When a fuse holder swings shut, its brass heel has to pick up 100 A from the lower terminal. Design the fixed contact that receives it, for 20,000 cutouts a year.

The terminal's front face is the datum. One M6 bolt holds the contact there, under a clamping plate 20.2 mm wide. The heel turns about an axis 36 mm in front of that face and 9 mm below the bolt. It is 22 mm wide, with a radius of 22.5 mm and edges bevelled by 2 mm, and it floats 0.35 mm to each side. Stainless springs will back your contact from outside. The hinge's cheeks leave 41.9 mm between them. Aim for about 30 N on each side of the heel with those springs, and no more than 3.5 A/mm². The contact is outdoors and wipes at every closing.

Two jaws gripping the heel's flanks share the current and don't push the holder out of its hinge. One U-shaped strip gives both, with its back under the bolt. It has to conduct and spring, hence beryllium copper, silver-plated for the wiping faces.

Each jaw is 24 × 0.61 mm. Together they offer 29.3 mm², or 3.4 A/mm².

The jaws lean together from 27 mm across the back to crowns about 18.3 mm in front of the terminal. The heel reaches 13.5 mm from the terminal, so the crowns run past its bevel and onto the flat: by 2.9 mm at the height of the axis, and by 0.4 mm at the heel's top, 9.8 mm higher. Beyond the crowns the tips flare out at 30° to lead it in.

The corners at the back have an inside radius of 2.4 mm, four thicknesses, and leave a flat for the clamping plate. The die sets the free jaws 3° inward, about 1 mm at the crown, so both keep pressing through the 0.35 mm of float. The force is to be tested.

The part in OpenSCAD (millimetres):

```openscad
// Lower contact. The terminal's front face is at x = STRAP_X; z = 0 is the jaws' mid-height, 1 mm above the bolt.

$fn = 96;

PLATE = 3.04;
LEAF_R = 4.6;
M6_HOLE = 6.6;
LEG_END = 64;
SADDLE_X = 45;
CENTRE_HOLE_Z = 3;
STRAP_X = SADDLE_X + PLATE;
LOWER_LEAF = 0.61;
LOWER_JAW_H = 24;
LOWER_JAW_X = 67.5;
LOWER_JAW_R = 2.4;
LOWER_FLARE_L = 4.5;
LOWER_FLARE_ANGLE = 30;
LOWER_JAW_Z = 4;
LOWER_ROOT_Y = 13.5;
LOWER_KNEE_Y = 11.45;

function polar(length, angle) = length * [cos(angle), sin(angle)];
function heading(a, b) = atan2(b.y - a.y, b.x - a.x);
function reversed(list) = [for (i = [len(list) - 1 : -1 : 0]) list[i]];

// Arc of the bend at b, on the line that lies `shift` to the left of a-b-c
function bend(a, b, c, inside_r, thickness, shift) =
    let (
        u = (b - a) / norm(b - a),
        v = (c - b) / norm(c - b),
        turn = atan2(cross(u, v), u * v),
        side = sign(turn),
        r = inside_r + (side > 0 ? thickness : 0),
        centre = b + (v - u) / norm(v - u) * r / cos(turn / 2),
        steps = ceil($fn * abs(turn) / 360)
    )
    [for (i = [0 : steps])
        centre + polar(r - side * shift, heading(a, b) + turn * i / steps - side * 90)];

// One long edge of a bent strip, `shift` to the left of the points
function strip_edge(points, thickness, radii, shift) =
    let (n = len(points))
    concat(
        [points[0] + polar(shift, heading(points[0], points[1]) + 90)],
        [for (i = [1 : n - 2])
            each bend(points[i - 1], points[i], points[i + 1], radii[i - 1], thickness, shift)],
        [points[n - 1] + polar(shift, heading(points[n - 2], points[n - 1]) + 90)]
    );

// Section of a bent strip that lies left of the points; one inside radius for each bend.
module strip(points, thickness, radii) {
    polygon(concat(
        strip_edge(points, thickness, radii, 0),
        reversed(strip_edge(points, thickness, radii, thickness))
    ));
}

function lower_jaw_run() =
    let (knee = [LOWER_JAW_X, LOWER_KNEE_Y])
    [knee + polar(LOWER_FLARE_L, LOWER_FLARE_ANGLE), knee, [STRAP_X, LOWER_ROOT_Y]];

// Two jaws whose crowns wipe the sides of the fuse holder's heel
run = lower_jaw_run();
flare_r = LEAF_R + LOWER_LEAF;

module contact() {
    difference() {
        linear_extrude(height = LOWER_JAW_H, center = true)
            strip(
                concat(run, [for (p = reversed(run)) [p.x, -p.y]]),
                LOWER_LEAF,
                [flare_r, LOWER_JAW_R, LOWER_JAW_R, flare_r]
            );
        translate([0, 0, CENTRE_HOLE_Z - LOWER_JAW_Z])
            rotate([0, 90, 0])
                cylinder(d = M6_HOLE, h = LEG_END);
    }
}

contact();
```
